Two blocks at each of an exoskeleton's four driven joints, eight a year, end the joint's travel indoors; each stands on a flat plate and backs a glued rubber buffer, which can bring a 6 kN blow 51 mm from the joint's axis. The buffer needs a flat face from 41 to 59 mm from that axis and up to 16 mm above the plate, less its outer top corner, 9 mm behind a radius that stands 25 degrees from the block's middle line, on the left at one end of travel and on the right at the other. One block of each pair stands over a screw head, 7 mm across and 4 mm high, on its middle line at 53.5 mm; the link sweeps 20 mm above the plate, at the knees the tube of a shank set to its shortest sweeps only 16.5 mm above it, from 42 mm out, and in the hardest blow another head, 10.5 mm across, comes within 19 degrees of the middle line, 61 mm out and 13 mm above the plate.

Both flanks get the buffer's angle, so one symmetrical block serves either end of travel and all eight are alike. Each is milled from 7075-T6 bar, which resists the dowels' pressure in a blow.

Two 6 mm dowels, 10 mm apart, take the blow. It passes some 10 mm beside their middle, so the worse one carries about 8 kN, or 280 MPa in shear, which calls for hardened pins. Two M5 screws only hold the block down, and their heads are sunk 6 mm. At 16 mm high, the block backs the buffer and stays 4 mm under the link, but only 0.5 mm under the shank's tube, so it has no height to spare.

An 8 mm pocket, 4.5 mm deep, in the underside lets the block sit flat over the screw head. The outer top corners are cut away by 90 degree cones, where the passing head would otherwise strike them while the buffer is squeezed.

CAD program (OpenSCAD, mm):

```openscad
// Stop block. Drawn about the joint's axis. The dowels take the blow and the screws hold it down; its relief lets it stand over a gearbox screw.

$fn = 96;
eps = 0.01;

PIN_LEAD = 0.3;
CLEAR = 5.5;  // M5
COUNTERBORE = 9.5;

function pair(x, y) = [[-x, y], [x, y]];

TIE_SCREWS = 53.5;  // radius of the gearbox screws round the joint's axis; one block of each pair stands over the head of one
DOWEL_DEPTH = 8;
STOP_H = 16;
STOP_Y = [40, 58, 60];
STOP_FLARE = 25;
STOP_SETBACK = 9;  // its faces lie so far behind the radii at that angle to its middle
STOP_SCREWS = pair(8, 54);
STOP_SINK = 6;
STOP_DOWEL = 6;
STOP_DOWELS = pair(5, 45);
STOP_RELIEF = [8, 4.5];  // diameter, depth
STOP_CORNERS = pair(20, 57.5);
STOP_CORNER_D = 12.4;  // 90 degree cones off the outer top corners, where another screw's head passes in the hardest blow

function point_of(d) = d / 2 / tan(59);

function unit(v) = v / norm(v);

// The arc that rounds the corner at b, on the way anticlockwise from a to c.
function rounding(a, b, c, r, steps = 16) =
    let (
        back = unit(a - b),
        on = unit(c - b),
        half = acos(back * on) / 2,
        centre = b + unit(back + on) * r / sin(half),
        first = b + back * r / tan(half) - centre,
        start = atan2(first[1], first[0]),
        sweep = 180 - 2 * half
    )
    [for (k = [0 : steps])
        centre + r * [cos(start + sweep * k / steps), sin(start + sweep * k / steps)]];

// The face inside a convex outline of (x, y, radius) corners.
module shape(outline) {
    n = len(outline);
    xy = [for (p = outline) [p[0], p[1]]];
    polygon([
        for (k = [0 : n - 1])
            each rounding(xy[(k + n - 1) % n], xy[k], xy[(k + 1) % n], outline[k][2])
    ]);
}

// A whole outline, anticlockwise, from its right half listed upward.
function mirrored(half) = concat(
    half,
    [for (k = [len(half) - 1 : -1 : 0]) [-half[k][0], half[k][1], half[k][2]]]
);

STOP_DOWEL_SEAT = STOP_DOWEL - 0.03;

// A point of the block's face that carries the buffer.
function stop_face(y) = [(y * sin(STOP_FLARE) - STOP_SETBACK) / cos(STOP_FLARE), y, 1];

STOP_OUTLINE = mirrored([stop_face(STOP_Y[0]), stop_face(STOP_Y[1]), [11, STOP_Y[2], 5]]);
STOP_HEAD = [0, TIE_SCREWS];

// A screw's hole through the block, with its head sunk into the top.
module counterbored() {
    translate([0, 0, -eps])
        cylinder(d = CLEAR, h = STOP_H + 2 * eps);
    translate([0, 0, STOP_H - STOP_SINK])
        cylinder(d = COUNTERBORE, h = STOP_SINK + eps);
}

// A blind hole up from z = 0, with a lead at its mouth and a drill's point at its end.
module drilled(d, depth, lead) {
    rotate_extrude()
        polygon([
            [0, -eps],
            [d / 2 + lead + eps, -eps],
            [d / 2, lead],
            [d / 2, depth],
            [0, depth + point_of(d)]
        ]);
}

module corner_cone() {
    r = STOP_CORNER_D / 2;
    translate([0, 0, STOP_H - r])
        cylinder(r1 = 0, r2 = r + eps, h = r + eps);
}

module stop() {
    difference() {
        linear_extrude(STOP_H)
            shape(STOP_OUTLINE);
        for (p = STOP_SCREWS)
            translate(p) counterbored();
        for (p = STOP_CORNERS)
            translate(p) corner_cone();
        translate([STOP_HEAD[0], STOP_HEAD[1], -eps])
            cylinder(d = STOP_RELIEF[0], h = STOP_RELIEF[1] + eps);
        for (p = STOP_DOWELS)
            translate(p) drilled(STOP_DOWEL_SEAT, DOWEL_DEPTH + 1, PIN_LEAD);
    }
}

stop();
```
